In our robot's neck a lidar hangs with its dome down, and the head nods round it. You are designing the piece that ties them together. The datum is the neck's axis at the top of the neck frame, with x across.

The frame has M3 threads at x = ±37.2, y = ±8. The lidar body is 65 × 65 mm. Its mounting face is at z = 39, with M3 threads at x = ±24, y = ±15. The nod servo stands above with its base at z = 45. It covers x −4 to 30 and y −35 to 11.5, and its M2.5 screws come down at x = 1 and 17, y = −16 and 8.

The head weighs up to 2 kg. It swings about an x axis at z = 6 on two cheeks, each 4 mm thick with a 5.2 mm hole and its inner face at x = ±41.3. Make 200 a year.

Three things have to agree here: the lidar's face, the servo's base and the head's axis. One milled block of 6061-T6 holds all of them, shaped as an arch over the lidar.

The top is 6 mm thick, exactly the space between lidar and servo. The lidar's screws are countersunk, because one lies under the servo. The legs are 7.5 mm thick and 40 mm deep, with 1 mm to the lidar inside and 0.3 mm to the head's cheeks outside.

The head turns on two 5 mm dowels pressed into the legs. Their holes are reamed in line in a jig, so that the head does not bind. Each leg is held by two long M3 screws that run its full 45 mm height, so all four are reached from above. They pass the dowel with 3.8 mm of metal between. The piece is anodised.

The model, in OpenSCAD:

```openscad
// Lidar bridge. Here z counts from the ground: the datum, the top of the neck frame, lies at NECK_TOP.

$fn = 96;

eps = 0.01;

NOD_Z = 1490;
FAR = 600;  // a cut that runs right through
M3 = 3;
M3_CLEARANCE = 3.4;
M2_5 = 2.5;
PIN_PRESS = 0.02;  // off the reamed hole of a dowel that nothing else keeps in
NECK_TOP = 1484;

LIDAR_BODY = 39;
LIDAR_SCREWS = [for (x = [-24, 24], y = [-15, 15]) [x, y]];

BRIDGE_INSIDE = 33.5;
BRIDGE_OUTSIDE = 41;
BRIDGE_HALF = 20;
BRIDGE_TOP = NECK_TOP + LIDAR_BODY + 6;
BRIDGE_SCREWS = [for (x = [-37.2, 37.2], y = [-8, 8]) [x, y]];

NOD_SERVO_SCREWS = [for (x = [1, 17], y = [-16, 8]) [x, y]];

// Through holes down from the top of the bridge, depth being the material there.
module drilled(seats, diameter, depth) {
    for (seat = seats)
        translate([seat[0], seat[1], BRIDGE_TOP - depth - eps])
            cylinder(d = diameter, h = depth + 2 * eps);
}

// For ISO 10642 heads, 2.24 d across.
module countersunk(seats, thread, clearance, depth) {
    sink = 1.12 * thread;
    for (seat = seats)
        translate([seat[0], seat[1], BRIDGE_TOP - sink])
            cylinder(r1 = 0, r2 = sink + eps, h = sink + eps);
    drilled(seats, clearance, depth);
}

module profile() {
    difference() {
        translate([-BRIDGE_OUTSIDE, NECK_TOP])
            square([2 * BRIDGE_OUTSIDE, BRIDGE_TOP - NECK_TOP]);
        translate([-BRIDGE_INSIDE, NECK_TOP - 1])
            square([2 * BRIDGE_INSIDE, LIDAR_BODY + 1]);
    }
}

module bridge() {
    difference() {
        rotate([90, 0, 0])
            linear_extrude(height = 2 * BRIDGE_HALF, center = true)
                profile();
        drilled(BRIDGE_SCREWS, M3_CLEARANCE, BRIDGE_TOP - NECK_TOP);
        countersunk(LIDAR_SCREWS, M3, M3_CLEARANCE, 6);
        drilled(NOD_SERVO_SCREWS, M2_5, 6);
        translate([0, 0, NOD_Z])
            rotate([0, 90, 0])
                cylinder(d = 5 - PIN_PRESS, h = 2 * FAR, center = true);
    }
}

bridge();
```
